One of two side members that carry a pipetting head forward from its lift carriage. Datum: inner face, nozzle array centre, head's lower edge; y to the rear, z up.

- Load: 500 N upwards at y 0.
- Carriage: y 76 to 100, z 0 to 110; M5 threads at y 88, z 44, 66, 88. Dowels, 4 mm, stand 5 proud at z 29 and 102.
- Head plate: z 185 to 201; M5 at y ±36, z 193.
- Cartridge bar: y −47.5 to 46.5, z 24 to 36 in front and 24 to 40 behind y 0, outer face 1 mm outboard of the datum face; M4 at y −28, 0, 28, z 30.
- Cartridge: two screws draw it rearward up the bars' ramps until it is tight. Its latch plate, rear face then at y −48, overlaps this part at z 19 to 41, up to 4.5 mm outboard of the datum face, and must not land first.
- Outer cover: M3 screws at y 12, z 30, 74, 170.
- The part reaches the carriage through a panel slot at y 60. At the bottom of travel the slot ends at z −4; keep 25 mm for fingers.
- A column plate stands 11.5 mm outboard.
- 200 a year.

A flat 6 mm plate does this job, milled from 8 mm 6061. Behind the head it narrows to a tail from z 23 to 110. With its edge at z 21 the tail would lie 25 mm above the slot's end, but an 8 mm inner corner would hang down to z 19.2 at the panel and leave 23.2 mm there. Worse, a square lower rear corner, at y 57 and z 0, would come down to 4 mm above the slot's end and 3 mm in front of it, leave a finger in the slot only about 5 mm and could crush it. So the tail's lower edge runs on forwards in an arc of 27 mm radius about the slot's end (y 60, z −4), down to the part's lower edge at y 33. That leaves 27 mm all round. The outer cover still has the square corner: its designer is asked to cut it back to the same line, 24 mm forwards and 23 mm up. Until that is done, the cover leaves a finger only about 5 mm and can crush it. To the column plate 5.5 mm remains.

The tail is 87 mm high. With 500 N acting 76 mm in front of the carriage, the stress is 38,000 / (6 × 87² / 6) = 5.0 MPa. The other inner corners have 8 mm radii.

The moment at the dowels is 500 × 88 = 44,000 N mm. Over their 73 mm spacing each takes about 600 N lengthwise, and 250 N upwards as well, so position does not depend on screw friction.

The bar lies in a groove 1 mm deep and 16.05 mm high, which carries its vertical load directly. The front edge lies at y −47.5, level with the bar. At y −48 it would be flush with the latch plate, which within normal tolerances could then land on it before the cartridge is tight. All M5 and M4 screws are countersunk, leaving the outside flat for the cover. A 64 × 56 mm window takes about 57 g off the moving head.

The part in CadQuery (millimetres):

```python
"""Left cheek."""

import cadquery as cq


def grid(xs, ys):
    return [(x, y) for x in xs for y in ys]


def row(count, pitch):
    return [(k - (count - 1) / 2) * pitch for k in range(count)]


def pair(offset):
    return [-offset, offset]


THREAD = {
    4: dict(clear=4.5, sunk=8.96),
    5: dict(clear=5.5, sunk=11.2),
}
LEAD_IN, FIT = 0.3, 0.02  # chamfer of seats; a dowel's hole is reamed so much under (pressed) or over (slip)
DOWEL_D = 4
SLOT_Z = 94
LIFT_Y = 94
LIFT_DOWN = 83
BACK_Y = 115
LIFT_RAIL_HEIGHT = 16
RAIL_SEAT = 1
SEAT_PLAY = 0.05
CARRIAGE_T = 24
CARRIAGE_H = 110
CARRIAGE_BACK = BACK_Y + RAIL_SEAT - LIFT_RAIL_HEIGHT - LIFT_Y
CARRIAGE_MID = CARRIAGE_BACK - CARRIAGE_T / 2
CARRIAGE_SCREW_ZS, CARRIAGE_DOWEL_ZS = (44, 66, 88), (29, 102)
HEAD_Z = 181
HEAD_REAR = 57
CHEEK_T = 6
CHEEK_R = 4
CHEEK_INNER_R = 8
FINGER_GAP = 27  # ISO 13854 asks for 25; left all round the end of a cheek's slot in the column panel
TAIL_Z = SLOT_Z + FINGER_GAP + LIFT_DOWN - HEAD_Z
FINGER_YS = (33, 39)  # the edge leans so much from z 0 up to the tail that its inner radius, FINGER_GAP, lies about the slot's end
HEAD_PLATE_Z = 366
HEAD_PLATE_T = 16
HEAD_PLATE_YS = pair(36)
HEAD_TOP_Z = HEAD_PLATE_Z + HEAD_PLATE_T
HEAD_H = HEAD_TOP_Z - HEAD_Z
COVER_SCREWS = grid((30, 74, 170), [12])  # screws are placed as (z, y)
BAR_Z = 211
BAR_H = 12
BAR_L = 94
BAR_SEAT = 1
BAR_SCREW_YS = row(3, 28)
BAR_RUN_OUT = 6
BAR_RISE = 4
BAR_R = 5.5
BAR_SEAT_H, BAR_SEAT_Z = BAR_H + BAR_RISE + SEAT_PLAY, BAR_Z + BAR_RISE / 2 - HEAD_Z
CHEEK_SCREWS = grid(CARRIAGE_SCREW_ZS, [LIFT_Y + CARRIAGE_MID]) + grid([HEAD_H - HEAD_PLATE_T / 2], HEAD_PLATE_YS)
CHEEK_WINDOW = (64, 56, 0, 125)
BAR_FRONT = -47.5  # the cheek's front edge too: 0.5 behind the latch plate's rear face, so that the plate never lands on them


def rounded_block(width, height, y, z, depth, radius):
    """A block with rounded corners, from x = 0 to the left."""
    return (
        cq.Workplane("YZ", origin=(0, y, z))
        .rect(width, height)
        .extrude(-depth)
        .edges("|X")
        .fillet(radius)
    )


def make_left_cheek():
    front, tail = BAR_FRONT, LIFT_Y + CARRIAGE_BACK
    # corners (y, z, radius)
    corners = [
        (front, 0, 0),
        (FINGER_YS[0], 0, 1),
        (FINGER_YS[1], TAIL_Z, FINGER_GAP),
        (tail, TAIL_Z, CHEEK_R),
        (tail, CARRIAGE_H, CHEEK_R),
        (HEAD_REAR, CARRIAGE_H, CHEEK_INNER_R),
        (HEAD_REAR, HEAD_H, CHEEK_R),
        (front, HEAD_H, 0),
    ]
    cheek = cq.Workplane("YZ").polyline([(y, z) for y, z, _ in corners]).close().extrude(-CHEEK_T)
    for y, z, radius in corners:
        if radius:
            corner = cq.selectors.NearestToPointSelector((-CHEEK_T / 2, y, z))
            cheek = cheek.edges("|X").edges(corner).fillet(radius)

    width, height, window_y, window_z = CHEEK_WINDOW
    cheek = cheek.cut(rounded_block(width, height, window_y, window_z, CHEEK_T, CHEEK_INNER_R))
    cheek = cheek.cut(
        rounded_block(2 * (BAR_L + BAR_RUN_OUT), BAR_SEAT_H, front, BAR_SEAT_Z, BAR_SEAT, BAR_R)
    )

    outside = cq.Workplane("ZY", origin=(-CHEEK_T, 0, 0))
    inside = cq.Workplane("YZ")
    return (
        cheek
        .copyWorkplane(outside)
        .pushPoints(CHEEK_SCREWS)
        .cskHole(THREAD[5]["clear"], THREAD[5]["sunk"], 90)
        .copyWorkplane(outside)
        .pushPoints(grid([BAR_Z - HEAD_Z], BAR_SCREW_YS))
        .cskHole(THREAD[4]["clear"], THREAD[4]["sunk"], 90)
        .copyWorkplane(inside)
        .pushPoints(grid([LIFT_Y + CARRIAGE_MID], CARRIAGE_DOWEL_ZS))
        .cskHole(DOWEL_D + FIT, DOWEL_D + FIT + 2 * LEAD_IN, 90)
        .copyWorkplane(outside)
        .pushPoints(COVER_SCREWS)
        .hole(3)
    )


result = make_left_cheek()
```
